The upper deck of a quadcopter carries the battery and an action camera, together 0.38 kg, which press on it with 28 N at full throttle. From the frame's centre, with the nose toward -y, it rests on 5 mm standoffs at (±12, -70.3), (±12.5, ±25) and (±9.5, 65.3), each with an M3 screw from above. Two camera plates, 2 mm thick, reach up into it at x = ±12; their tabs are 4.2 mm long and 1.95 mm high, centred at y = -64 and -31.2. A 15 mm strap passes round it near y = -50. Propeller tips sweep to within 21.8 mm of the centre line at y = ±65.4 and must be cleared by 5 mm. Make 2,000 a year, as light as the load allows.

The longest span under the battery is 50 mm. If the whole 28 N stood at its middle, the narrowest section, two rails of 5.8 mm beside the centre window, would see about 14 x 21 / (11.6 x 2² / 6) = 38 MPa. Carbon-epoxy sheet stands 600 in bending, so 2 mm is ample and the deck can be opened up with windows. The shop routs this sheet under its phenolic laminate grade.

The deck is at most 32 mm wide and 29.4 mm at the nose, which leaves 7.1 mm to the propellers. That narrowness costs edge distance: the nose screw holes keep 1.1 mm.

Slots of 6 x 2.1 mm take the camera plates' tabs. Their 0.3 mm lead-in is on the underside, where the tabs enter, so the plate is routed underside up. Shallow recesses in the edges locate the strap.

CAD program (CadQuery, mm):

```python
"""Top plate."""

import cadquery as cq

PLATE = 2
SCREW_HOLE = 3.2
LEAD_IN = 0.3  # at the mouths of the tab slots
STANDOFF_PAIRS = [(12, -70.3), (12.5, -25), (12.5, 25), (9.5, 65.3)]
STANDOFFS = [(side * x, y) for x, y in STANDOFF_PAIRS for side in (1, -1)]
CAMERA_BAY = 22  # between the plates: the width of a mini FPV camera, clamped by its M2 side screws
CAMERA_X = (CAMERA_BAY + PLATE) / 2
CAMERA_Y = -66.1
CAMERA_LENGTH = 37
TAB = 4.2
TAB_SLOT = 6  # over its round ends, which stop the tab's corners with 0.3 of play
TAB_PLAY = 0.1  # across the slot
TAB_SLOTS = [(side * CAMERA_X, CAMERA_Y + y) for y in (TAB / 2, CAMERA_LENGTH - TAB / 2) for side in (1, -1)]
STRAP_RECESS = [(14.7, -59.6, 1.5), (14, -58.2, 1.5), (14, -42.6, 1.5), (15.1, -41, 1.5)]
TAIL_DIAMOND = [(0, 19.6, 3), (7.6, 26, 3.5), (0, 38.2, 1.2)]
TAIL_TRIANGLE = [(11, 30.5, 1.2), (8, 55.8, 1.1), (1.8, 45.2, 2.5)]
TOP_OUTLINE = [
    (0, -60.3, 0), (5.6, -60.3, 7), (9.9, -73.3, 2.6), (14.7, -73.3, 2.4), *STRAP_RECESS,
    (15.3, -27.2, 2), (15.9, -25, 3), (15.3, -22.8, 2), (15.3, 22.8, 2), (15.9, 25, 3), (15.1, 27.2, 2),
    (12.4, 68.5, 3.1), (6.3, 68.5, 3), (5.9, 61.5, 6), (0, 51.7, 1.3),
]
TOP_NOSE_DIAMOND = [(0, -39.3, 1.3), (6.9, -28.7, 2.5), (0, -23, 2)]
TOP_NOSE_WINDOW = [(9.3, -61, 1.3), (9.3, -43, 2), (6.6, -40.2, 1.6), (2, -47.5, 3)]
CROSS_WINDOW = [(0, -8.7, 3), (9.5, -14.2, 1.2), (9.5, -3.7, 2), (4, 0, 1.5), (9.5, 3.7, 2), (9.5, 14.2, 1.2), (0, 8.7, 3)]


def rounded(corners):
    """A polygon whose corners are rounded, each by its own radius."""
    outline = cq.Wire.makePolygon([cq.Vector(x, y, 0) for x, y, _ in corners], close=True)
    profile = cq.Face.makeFromWires(outline)
    for x, y, radius in corners:
        if radius:
            corner = min(profile.Vertices(), key=lambda v: (v.Center() - cq.Vector(x, y, 0)).Length)
            profile = profile.fillet2D(radius, [corner])
    return profile


def other_side(corners):
    return [(-x, y, radius) for x, y, radius in reversed(corners)]


def both_halves(half):
    """All corners of a profile, from those of its half on +x."""
    return [(x, y, radius) for x, y, radius in half if x or radius] + [(x, y, radius) for x, y, radius in other_side(half) if x]


def symmetric(half):
    return rounded(both_halves(half))


def pair(corners):
    """A window and its twin across the centre line."""
    return [rounded(corners), rounded(other_side(corners))]


def tab_slots():
    """For the tabs of the camera plates."""
    return cq.Workplane("XY").pushPoints(TAB_SLOTS).slot2D(TAB_SLOT, PLATE + TAB_PLAY, 90).extrude(PLATE)


def is_slot_edge(edge):
    center = edge.Center()
    return abs(abs(center.x) - CAMERA_X) < 1.5 and CAMERA_Y - TAB < center.y < 0


windows = [*pair(TOP_NOSE_WINDOW), symmetric(TOP_NOSE_DIAMOND), symmetric(CROSS_WINDOW), symmetric(TAIL_DIAMOND), *pair(TAIL_TRIANGLE)]
plate = cq.Workplane("XY").add(symmetric(TOP_OUTLINE)).extrude(PLATE)
for window in windows:
    plate = plate.cut(cq.Workplane("XY").add(window).extrude(PLATE))
plate = plate.cut(tab_slots())
plate = plate.faces("<Z").edges().filter(is_slot_edge).chamfer(LEAD_IN)
plate = plate.faces(">Z").workplane(origin=(0, 0, 0)).pushPoints(STANDOFFS).hole(SCREW_HOLE)

result = plate
```
